A robot's wrist tilts between two cheeks. On the left side this hollow trunnion carries the wrist's bearing and holds the fixed ring of the tilt reducer. Distances run outward from the wrist centre.

- Cheek: 54 mm bore, outer seat at 36 mm; six M3 threads on a 60 mm circle, the first at 30°, and two 3 mm dowels on the same circle, at 60 and 240°.
- Bearing: 40 × 52 × 7 mm, from 18 to 25 mm, already in the wrist body. No pressing force may pass through its balls. A 0.5 mm shim follows it, picked at assembly in steps of 0.02 mm to be 0.04 mm thicker than its measured gap.
- Seal's wear sleeve: 48.96 mm bore, a press fit on a 49 mm land, 4.5 mm long, from 25.5 mm.
- Reducer ring: 50 mm across, seated at 35 mm, with six M3 screws on 44 mm, the first at 0°.
- The turning cup inside is 35.4 mm across.
- 30 N m peak torque and 280 N on the bearing.
- Wet outside, greased inside; 1,200 a year.

The outside steps up toward the flange, so the sleeve slides in from outside the cheek in one move. It starts with a 39.98 mm trunnion, loose enough to enter the bearing by hand; retaining compound then fills the gap. Its shoulder stands at 25.46 mm, 0.04 mm closer than bearing and shim need, which preloads the bearing slightly.

The 37 mm bore leaves 0.8 mm round the cup and a trunnion wall of 1.5 mm. The 280 N load, 4 mm from the shoulder, bends that wall to less than 1 MPa.

The 49 mm land leaves 1 mm outside the blind threads for the reducer ring. A 50 mm counterbore centres that ring. At 30 N m its screws carry 30 / (6 × 0.022) = 227 N each, and those of the 3 mm flange 167 N.

Stainless 304 needs no coating that would change the fits. The sleeve is turned from bar, then drilled, tapped and reamed.

The part in CadQuery (millimetres):

```python
"""J5 sleeve."""

import cadquery as cq

EDGE = 0.3
PIN_PLAY = 0.02
PITCH_OF = {2.5: 0.45, 3: 0.5, 4: 0.7, 5: 0.8, 6: 1, 8: 1.25, 10: 1.5}
CLEAR = {2.5: 2.9, 3: 3.4, 4: 4.5, 5: 5.5, 6: 6.6, 8: 9, 10: 12}

SLIP = 0.03
CUP_OD = 50
CUP_PCD = 44
J5_BEARING = (40, 52, 7)
J5_SEAL = (50, 58, 4)
WEAR_WALL = 0.5
SLEEVE_Y, SLEEVE_D, SLEEVE_FLANGE, SLEEVE_PCD = 36, 54, 66, 60
WRIST_Y = 29.5
SPLINE_Y = 35
SPLINE_BORE = 37
J5_SHIM, J5_PRELOAD = (40, 44, 0.5), 0.04
J5_BEARING_Y = WRIST_Y - J5_SEAL[2] - J5_SHIM[2] - J5_BEARING[2]
J5_LAND = J5_SEAL[2] + 0.5
TRUNNION_PLAY = 0.02  # the trunnions slide into their bearings by hand, so that no pressing force goes through the balls
TRUNNION = [
    (J5_BEARING[0] - TRUNNION_PLAY, WRIST_Y - J5_SEAL[2] - J5_PRELOAD),
    (J5_SEAL[0] - 2 * WEAR_WALL, WRIST_Y - J5_SEAL[2] + J5_LAND),
    (SLEEVE_D - SLIP, SLEEVE_Y),
    (SLEEVE_FLANGE, SLEEVE_Y + 3),
]

(d1, z1), (d2, z2), (d3, z3), (d4, top) = TRUNNION

# turned body, with the outer corners chamfered
outside = [
    (d1 / 2 - EDGE, J5_BEARING_Y),
    (d1 / 2, J5_BEARING_Y + EDGE),
    (d1 / 2, z1),
    (d2 / 2 - EDGE, z1),
    (d2 / 2, z1 + EDGE),
    (d2 / 2, z2),
    (d3 / 2 - EDGE, z2),
    (d3 / 2, z2 + EDGE),
    (d3 / 2, z3),
    (d4 / 2 - EDGE, z3),
    (d4 / 2, z3 + EDGE),
    (d4 / 2, top - EDGE),
    (d4 / 2 - EDGE, top),
]
inside = [
    (CUP_OD / 2 + EDGE, top),
    (CUP_OD / 2, top - EDGE),
    (CUP_OD / 2, SPLINE_Y),
    (SPLINE_BORE / 2 + EDGE, SPLINE_Y),
    (SPLINE_BORE / 2, SPLINE_Y - EDGE),
    (SPLINE_BORE / 2, J5_BEARING_Y + EDGE),
    (SPLINE_BORE / 2 + EDGE, J5_BEARING_Y),
]
sleeve = cq.Workplane("XZ").polyline(outside + inside).close().revolve()

# flange screws
sleeve = (
    sleeve.faces(">Z").workplane(origin=(0, 0, top))
    .polarArray(SLEEVE_PCD / 2, 30, 360, 6)
    .hole(CLEAR[3], 3)
)

# pins
sleeve = (
    sleeve.faces(">Z").workplane(origin=(0, 0, top))
    .polarArray(SLEEVE_PCD / 2, 60, 360, 2)
    .hole(3 + PIN_PLAY, 3)
)

# spline screws: tapped holes with the pilot drill's point below the thread
thread_d, thread_depth = 3, 5.8
pilot_d = thread_d - PITCH_OF[thread_d]
pilot_depth = thread_depth + 2 * PITCH_OF[thread_d]
tapped = (
    cq.Workplane("XZ")
    .polyline([
        (0, 0),
        (thread_d / 2, 0),
        (thread_d / 2, -thread_depth),
        (pilot_d / 2, -thread_depth),
        (pilot_d / 2, -pilot_depth),
        (0, -pilot_depth - 0.18 * pilot_d),
    ])
    .close()
    .revolve()
    .val()
)
spline_screws = (
    cq.Workplane("XY", origin=(0, 0, SPLINE_Y))
    .polarArray(CUP_PCD / 2, 0, 360, 6)
    .eachpoint(lambda loc: tapped.moved(loc), useLocalCoordinates=True)
)

result = sleeve.cut(spline_screws)
```
